Design the mower's cutting deck: it carries the cutters and stops thrown stones.

Datum is the engine shaft's axis at the deck's top face, x forward, y left.
- Cutter spindles: (−101, −217) and (51, 217). Knives sweep 223 mm radius, their underside 102 mm down.
- Each bearing housing bolts up from below: four M8 on a 92 mm circle, into DIN 929 weld nuts on the deck's top. Its upper bearing, 52 mm outside, lies against the deck; a 32 mm spacer passes through.
- Belt case on top: M8 at x −272, −65 and 142, y ±338.
- A 115 mm pulley on the datum axis must come out downwards.
- Belt tensioners: 16 mm bushes, travelling 40 mm along x, centred on (−10, ±110).
- Frame: side plates at y ±492, a cross tube's front face at x −352.
- A rubber flap closes the front, on five M6 bolts.

About 105 kg hangs from four ears welded on top. One per machine, 300 a year.

The deck is a shallow tray, open below. At 300 a year I laser-cut and fold it from one sheet of 4 mm S235, which needs no press tool and takes the welded ears.

The sides stand at y ±454, so the tips clear their inner faces by 10 mm and the frame has 38 mm outside. The rear's outer face is at x −342, and its inner face clears the right knives' sweep by 14 mm. Side and rear skirts reach 115 mm down, 13 mm below the knives. The front is only a 37 mm lip for the flap's bolts, so that grass can enter. At x 338 it is far enough forward for the flap to fold in without touching the knives. The corners are notched so that the folds clear each other. Alone, this would leave every corner open, the rear ones by 8.5 mm over the skirts' whole height, and small stones could fly out. So each corner has a 30 mm wide strip of the same sheet, welded to the side skirt's inner face and flush with the front's or rear's outer face; that leaves a gap of 2 mm. The strips reach from the skirt's lower edge to the underside of the deck's top, and are notched there to clear the side's fold. The front two stand 892 mm apart, and the flap must be narrower than that to fold in between them.

The spindle holes are 46 mm: they pass the spacer but overlap the bearing's outer ring, and so hold it down. A 130 mm hole lets the pulley out, with four holes round it for a cover. The tensioner slots are 16.5 mm wide. The housings' eight bolt holes are 10.6 mm wide, since the usual 9 mm for M8 would not let in the weld nuts' 10.5 mm collars.

CAD program (CadQuery, mm):

```python
"""Deck. The brief's datum is at (72, 0, 205) here; x is forward, y left and z up."""

from math import cos, radians, sin
import cadquery as cq

SIDES = (-1, 1)  # right, left
PLATE = 4
CLEAR = {3: 3.4, 4: 4.5, 5: 5.5, 6: 6.6, 8: 9, 10: 11}
DECK_X, DECK_HALF, DECK_Z, SKIRT_Z, LIP_Z = (-270, 410), 454, 205, 90, 168
FLAP_BOLT_Z = 181
FLAP_BOLTS = [-424, -212, 0, 212, 424]
CASE_HALF = 320
CASE_BOLTS = [(x, s * (CASE_HALF + 18)) for s in SIDES for x in (-200, 7, 214)]
HATCH_HOLE = 130
HATCH_PCD = 158
ENGINE_X = 72
SPINDLES = [(-29, -217), (123, 217)]  # so far back that the front flap, folded in, ends short of the knives
HOUSING_PCD = 92
WELD_NUT_HOLE = 10.6  # takes the 10.5 collar of a DIN 929 M8 nut
CORNER_W = 30  # width of the strips that close the corners
JOCKEYS, JOCKEY_TRAVEL, JOCKEY_BUSH = [(62, -110), (62, 110)], 40, (16, 10.5, PLATE + 0.3)  # each on its belt's slack run


def polar(r, angle, centre=(0, 0)):
    return centre[0] + r * cos(radians(angle)), centre[1] + r * sin(radians(angle))


HOUSING_BOLTS = [polar(HOUSING_PCD / 2, 45 + 90 * k, at) for at in SPINDLES for k in range(4)]
HATCH_SCREWS = [polar(HATCH_PCD / 2, 45 + 90 * k, (ENGINE_X, 0)) for k in range(4)]
CLINCH_HOLE = 8.7

(rear, front), fold = DECK_X, 2 * PLATE
inner_half, inner_z = DECK_HALF - PLATE, DECK_Z - PLATE

# top with the side skirts
sides = (
    cq.Workplane("YZ", origin=(rear + fold + 2, 0, 0))
    .polyline([
        (DECK_HALF, SKIRT_Z), (DECK_HALF, DECK_Z), (-DECK_HALF, DECK_Z), (-DECK_HALF, SKIRT_Z),
        (-inner_half, SKIRT_Z), (-inner_half, inner_z), (inner_half, inner_z), (inner_half, SKIRT_Z),
    ])
    .close()
    .extrude(front - rear - 2 * fold - 4)
    .edges("|X and >>Z[-2]").fillet(PLATE)
    .edges("|X and >Z").fillet(2 * PLATE)
)

# top with the front lip and the rear skirt
ends = (
    cq.Workplane("XZ")
    .polyline([
        (front, LIP_Z), (front, DECK_Z), (rear, DECK_Z), (rear, SKIRT_Z),
        (rear + PLATE, SKIRT_Z), (rear + PLATE, inner_z), (front - PLATE, inner_z), (front - PLATE, LIP_Z),
    ])
    .close()
    .extrude(DECK_HALF - fold - 2, both=True)
    .edges("|Y and >>Z[-2]").fillet(PLATE)
    .edges("|Y and >Z").fillet(2 * PLATE)
)

deck = sides.union(ends)

for x, inward in ((rear, 1), (front, -1)):  # corner strips, welded inside the side skirts and notched at the top to clear their folds
    for width, top in ((CORNER_W, DECK_Z - fold - 1), (fold + 1, DECK_Z - PLATE)):
        deck = deck.union(
            cq.Workplane("XY", origin=(0, 0, SKIRT_Z))
            .pushPoints([(x + inward * width / 2, s * (DECK_HALF - 1.5 * PLATE)) for s in SIDES])
            .box(width, PLATE, top - SKIRT_Z, centered=(True, True, False))
        )

deck = deck.cut(
    cq.Workplane("YZ", origin=(front, 0, 0))
    .pushPoints([(y, FLAP_BOLT_Z) for y in FLAP_BOLTS])
    .circle(CLEAR[6] / 2)
    .extrude(-PLATE)
)

deck = deck.cut(
    cq.Workplane("XY", origin=(0, 0, DECK_Z))
    .pushPoints(SPINDLES).circle(23)
    .pushPoints([(ENGINE_X, 0)]).circle(HATCH_HOLE / 2)
    .pushPoints(HATCH_SCREWS).circle(CLINCH_HOLE / 2)
    .pushPoints(HOUSING_BOLTS).circle(WELD_NUT_HOLE / 2)
    .pushPoints(CASE_BOLTS).circle(CLEAR[8] / 2)
    .pushPoints(JOCKEYS).slot2D(JOCKEY_TRAVEL + JOCKEY_BUSH[0] + 0.5, JOCKEY_BUSH[0] + 0.5)
    .extrude(-PLATE)
)

result = deck
```
